In the shoulder hub of a robot arm a pocket gives access to the screws that hold the arm to its gearbox, and this part closes it against paint mist. The pocket opens in a flat machined face, where it is about 119 mm across at its widest, and the face has four M4 threads, 8 mm screws, on a 130 mm circle. It carries no load but a knock, swings with the arm, comes off when the gearbox's grease is changed or the arm is dismounted, and 300 are needed a year.

A flat face and no load call for a plain disc. It is 144 mm across, so it laps the pocket by at least 12 mm all round and leaves 7 mm outside the screw circle.

Aluminium 5052 of 2 mm is stiff enough for a knock between screws that sit about 92 mm apart, and it does not rust where paint is chipped. With an 8 mm screw it leaves 6 mm of thread in the hub. The four holes are 4.5 mm, the normal clearance for M4.

Disc and holes are laser-cut together, so no tool is needed for 300 a year. Tumbling takes off the sharp edge before painting.

The model, in FreeCAD:

```python
"""Shoulder cap."""

import math
import FreeCAD as App
import Part
from FreeCAD import Vector

CLEARANCE = {3: 3.4, 4: 4.5, 5: 5.5, 6: 6.6, 8: 9, 10: 11, 12: 13.5, 16: 18}
CAP_D, CAP_T, CAP_CIRCLE = 144, 2, 130


def polar(r, angle):
    return r * math.cos(math.radians(angle)), r * math.sin(math.radians(angle))


def circle_of(d, n, start=0):
    return [polar(d / 2, start + 360 * k / n) for k in range(n)]


CAP_BOLTS = circle_of(CAP_CIRCLE, 4, 45)

cap = Part.makeCylinder(CAP_D / 2, CAP_T)
for x, y in CAP_BOLTS:
    cap = cap.cut(Part.makeCylinder(CLEARANCE[4] / 2, CAP_T + 2, Vector(x, y, -1)))

result = cap
Part.show(result)
```
